- Holds one motor and its rotor shaft's bearings at the right distance in a toy quadcopter's arm.
- Datum: rotor axis; z 0 on the lower shell's two posts; x outward along the arm.
- Motor: can Ø8.5 x 20, upright at x -13, lower end at z -4.5, a boss and spindle below it; about 3.3 W of heat at full throttle.
- Gears: pinion Ø4.6, already on the spindle when the motor goes in from above; main gear on the rotor axis, its hub's top at z -5.5.
- Bushes: two, Ø5 x 2, outer faces at z -5.4 and 11.5.
- Lower shell: posts at x -23.5, y ±4.4, with holes Ø3.4 x 0.6 deep; slots 1.1 wide at x 0 from y ±12 to ±12.9, floor at z -1.2.
- Upper shell: Ø3.2 bosses press down over the posts at z 0.9, with 1.4 mm screws through them; hole Ø6.8 on the rotor axis, ceiling at z 10.6.
- Worst load: 25 N sideways on the rotor, 33.5 mm above z 0.
- Must stand unaided before the upper shell closes.
- 400,000 a year.

Gears with 13 mm centres want both axes in one piece, so motor socket and bearing tube are a single moulding. PA6 keeps its grip next to a warm motor.

The bushes sit at the very ends of the tube, 14.9 mm apart between their middles. A 25 N knock then loads the upper one with 25 x 37.9/14.9 = 64 N. The tube's top passes through the upper shell's hole, which takes that load close to where it arises.

Three thin ribs in the socket grip the can with 0.2 mm of interference. They bend the socket's wall, so a can at the edge of its tolerance still goes in by hand press.

A 0.9 mm deck ties everything together and ends in two ears. Their spigots drop into the posts, and two outriggers lie in the slots, so the carrier stands on four points. The upper shell's bosses then clamp the ears. A web joins tube and socket, and two ribs bear under the ceiling.

CAD program (CadQuery, mm):

```python
"""Motor carrier. Holds the motor and the two bushes at the gears' distance, and stands by itself in the open shell on two spigots and two outriggers. z = 0 is the underside of its deck."""

import math
import cadquery as cq

SHAFT_U = 105
WALL = 0.9
DRAFT, SLIGHT = 1, 0.6
LEAD_IN = 0.3
POD_TOP = 62
SHELL_CLEAR_D = 1.8
BOSS_D = 3.2
NECK_U = 81.5
NECK_V = 4.4
SPIGOT_H = 0.6
MODULE = 0.4
PINION_TEETH = 9
GEAR_TEETH = 56
CENTRES = MODULE * (PINION_TEETH + GEAR_TEETH) / 2
MOTOR_D = 8.5
MOTOR_Z = 46
GEAR_Z = 41.8
GEAR_HUB_L = 3.2
BUSH_D = 5
BUSH_L = 2
GRIP = 0.08
MOTOR_GRIP = 0.2
GEAR_PLAY = 0.1
CARRIER_Z = GEAR_Z + GEAR_HUB_L + GEAR_PLAY
DECK_Z, SOCKET_TOP, SOCKET_BORE, TUBE_D, TUBE_BORE = 50.5, 55, 8.9, 6.8, 4.2
OUTRIGGER_V = 12.8
OUTRIGGER_Z = 49.3


def tan(degrees):
    return math.tan(math.radians(degrees))


def pin(d, z0, z1, at=(0, 0), draft=0.0):
    """A round of diameter d at z0 that runs to z1, and grows on its way by the draft."""
    height, base, axis = abs(z1 - z0), cq.Vector(*at, z0), cq.Vector(0, 0, z1 - z0)
    if not draft:
        return cq.Solid.makeCylinder(d / 2, height, base, axis)
    return cq.Solid.makeCone(d / 2, d / 2 + height * tan(draft), height, base, axis)


def block(xs, ys, zs, draft):
    """A block whose sides are as given at the first height, and lean outward by the draft toward the second."""
    (x0, x1), (y0, y1), (z0, z1) = xs, ys, zs
    grow = abs(z1 - z0) * tan(draft)
    return (
        cq.Workplane("XY", origin=((x0 + x1) / 2, (y0 + y1) / 2, z0))
        .rect(x1 - x0, y1 - y0)
        .workplane(offset=z1 - z0)
        .rect(x1 - x0 + 2 * grow, y1 - y0 + 2 * grow)
        .loft(ruled=True)
    )


def about(middle, width):
    return middle - width / 2, middle + width / 2


NECK_SCREWS = [(NECK_U, NECK_V), (NECK_U, -NECK_V)]

low, high, socket_d, motor = CARRIER_Z - DECK_Z, POD_TOP - DECK_Z, SOCKET_BORE + 1.6, (-CENTRES, 0)
socket_top, motor_z = SOCKET_TOP - DECK_Z, MOTOR_Z - DECK_Z
ears = [(u - SHAFT_U, v) for u, v in NECK_SCREWS]

part = (
    cq.Workplane("XY")
    .polyline([(0, TUBE_D / 2 - 0.3), (-CENTRES, socket_d / 2 - 0.3), (-CENTRES, 0.3 - socket_d / 2), (0, 0.3 - TUBE_D / 2)])
    .close()
    .extrude(WALL)
)
for x, y in ears:
    du, dv = x + CENTRES, y / 2
    part = part.union(
        cq.Workplane("XY")
        .center((x - CENTRES) / 2, y * 0.75)
        .slot2D(math.hypot(du, dv) + BOSS_D + 0.4, BOSS_D + 0.4, math.degrees(math.atan2(dv, du)))
        .extrude(WALL)
    )
for z in (low, high):
    part = part.union(pin(TUBE_D, 0, z, draft=-SLIGHT))
part = part.edges(">Z").chamfer(0.25)

spigots = cq.Workplane("XY").pushPoints(ears).circle(BOSS_D / 2).extrude(-SPIGOT_H).faces("<Z").edges().chamfer(LEAD_IN)
part = part.union(spigots)
for z in (OUTRIGGER_Z - DECK_Z, WALL):
    part = part.union(block(about(0, WALL), about(0, 2 * OUTRIGGER_V), (z, 0), SLIGHT))
for z in (low, socket_top):
    part = part.union(pin(socket_d, 0, z, motor, -SLIGHT))

# a web between tube and socket, and two ribs that bear under the upper shell's ceiling
for z in (low + 0.5, socket_top - 0.5):
    part = part.union(block((-CENTRES, 0), about(0, WALL), (z, 0), SLIGHT))
part = part.union(block(about(0, WALL), about(0, TUBE_D + 3), (high - WALL, 0), SLIGHT))
part = part.cut(pin(SOCKET_BORE, motor_z, high, motor, SLIGHT)).cut(pin(5.6, low, 0, motor))

# three ribs grip the motor, and bend the socket's wall
grip_r = (MOTOR_D - MOTOR_GRIP) / 2
rib = block((grip_r - 0.1, grip_r + 0.6), about(0, 0.6), (socket_top, motor_z), DRAFT)
for angle in (60, 180, 300):
    part = part.union(rib.rotate((0, 0, 0), (0, 0, 1), angle).translate((*motor, 0)))
part = part.cut(pin(MOTOR_D - MOTOR_GRIP, motor_z, high, motor))
part = part.cut(pin(SOCKET_BORE + 0.4, socket_top, socket_top - 0.6, motor, -45))

for bore in (
    pin(BUSH_D - GRIP, low, low + BUSH_L),
    pin(BUSH_D - GRIP, high, high - BUSH_L),
    pin(TUBE_BORE - 0.2, high - BUSH_L, low + BUSH_L, draft=SLIGHT),
    pin(BUSH_D + 0.4, low, low + 0.3, draft=-45),
    pin(BUSH_D + 0.4, high, high - 0.3, draft=-45),
):
    part = part.cut(bore)

screw_holes = cq.Workplane("XY").pushPoints(ears).circle(SHELL_CLEAR_D / 2).extrude(2 * WALL, both=True)
result = part.cut(screw_holes)
```
